Oil at 45 bar releases the tool in our milling spindle by a ring piston. We need its cylinder, 400 a year.

Distances run rearward from the rear cover's seat.
- Rear cover: 99.95 mm spigot, 7.5 mm long, and eight M6 threads, 24 mm deep, on a 113 mm circle.
- Piston: 99.95 mm across; its O-ring measures 101 mm before fitting. At rest a 78 mm shoulder on it stops against the cylinder at 49 mm. Its 67.95 mm rod is full size up to 67.5 mm and ends at 70.5 mm. It moves 9 mm forward.
- Shaft collar: 82 mm across, front face at 73 mm. At rest the cylinder stays 0.5 mm clear of it, since it turns at 12,000 rpm. Under oil the cylinder backs onto it with 17.3 kN.
- Hose: G1/8, at 157.5° clockwise from the top, facing the nose.

A ring nut passes over the cylinder, so 127 mm is the largest diameter. It must last a million strokes.

The cylinder holds 45 bar and hands the reaction to the shaft's collar. It is turned from C45, and its running bores are ground for the seals.

The 100 mm bore and 68 mm rod hole leave 4,220 mm², which gives 19.0 kN. Outside it is 126 mm. The eight screw holes run through the middle of the 13 mm wall, with 3.2 mm of steel on either side. Even there the hoop stress is only 4.5 MPa × 50 mm / 6.4 mm = 35 MPa.

An 82 mm boss reaches back to 72.5 mm, which sets the 0.5 mm gap. Its end face takes 17,300 N / 1,414 mm² = 12 MPa.

The rod's O-ring groove is centred at 55 mm. With the piston forward, the full-size rod ends at 58.5 mm, so the seal never runs off it. The bore's mouth opens to 102 mm over 3 mm, wider than the 101 mm piston seal, which therefore enters without being cut. The oil hole enters at the chamber's floor, behind the piston's seal.

CAD program (CadQuery, mm):

```python
"""Cylinder."""

import math

import cadquery as cq

EDGE = 0.5
G18 = (9.73, 0.907)
M6_CLEAR = 6.6
PORT_SEAT, PORT_DEPTH = (16, 1), 9  # G1/8 port
SEAL_W = 4.15
FLOAT = 0.5
TAIL_Z = 440
CYLINDER_D = 126
CYLINDER_Z = 367
CYLINDER_L = 59
CYLINDER_CIRCLE = 113
PISTON_D = 100
ROD_D = 68
CYLINDER_DEEP = 49
THRUST_D, THRUST_END = 82, TAIL_Z - FLOAT - CYLINDER_Z
ROD_SEAL_AT, ROD_SEAL_D, OIL_ANGLE, OIL_AT, OIL_D, OIL_PORT_L = 55, 73, 157.5, 47, 4, 16

OUTSIDE = [
    (CYLINDER_D / 2 - 0.2, 0),
    (CYLINDER_D / 2, 0.2),
    (CYLINDER_D / 2, CYLINDER_L - 1.5),
    (CYLINDER_D / 2 - 1.5, CYLINDER_L),
    (THRUST_D / 2, CYLINDER_L),
    (THRUST_D / 2, THRUST_END - EDGE),
    (THRUST_D / 2 - EDGE, THRUST_END),
]
INSIDE = [
    (PISTON_D / 2 + 1, 0),
    (PISTON_D / 2, 3),
    (PISTON_D / 2, CYLINDER_DEEP),
    (ROD_D / 2 + EDGE, CYLINDER_DEEP),
    (ROD_D / 2, CYLINDER_DEEP + EDGE),
    (ROD_D / 2, ROD_SEAL_AT - SEAL_W / 2),
    (ROD_SEAL_D / 2, ROD_SEAL_AT - SEAL_W / 2),
    (ROD_SEAL_D / 2, ROD_SEAL_AT + SEAL_W / 2),
    (ROD_D / 2, ROD_SEAL_AT + SEAL_W / 2),
    (ROD_D / 2, THRUST_END - EDGE),
    (ROD_D / 2 + EDGE, THRUST_END),
]


def core(thread):
    return round(thread[0] - thread[1], 1)


def port(body, plane, bore, depth):
    """G1/8 port with its flat seat."""
    for d, deep in [
        (bore, depth),
        PORT_SEAT,
        (G18[0], PORT_SEAT[1] + PORT_DEPTH),
        (core(G18), PORT_SEAT[1] + PORT_DEPTH + 1.5),
    ]:
        body = body.cut(cq.Workplane(plane).circle(d / 2).extrude(-deep))
    return body


cylinder = (
    cq.Workplane("XZ")
    .polyline(OUTSIDE + INSIDE[::-1])
    .close()
    .revolve(360, (0, 0), (0, 1))
)

bolt_holes = (
    cq.Workplane("XY", origin=(0, 0, -1))
    .polarArray(CYLINDER_CIRCLE / 2, 0, 360, 8)
    .circle(M6_CLEAR / 2)
    .extrude(CYLINDER_L + 2)
)
cylinder = cylinder.cut(bolt_holes)

out_x, out_y = math.cos(math.radians(OIL_ANGLE)), math.sin(math.radians(OIL_ANGLE))
rim = cq.Plane(
    origin=(CYLINDER_D / 2 * out_x, CYLINDER_D / 2 * out_y, OIL_AT),
    xDir=(0, 0, -1),
    normal=(out_x, out_y, 0),
)
cylinder = port(cylinder, rim, OIL_D, OIL_PORT_L)

result = cylinder
```
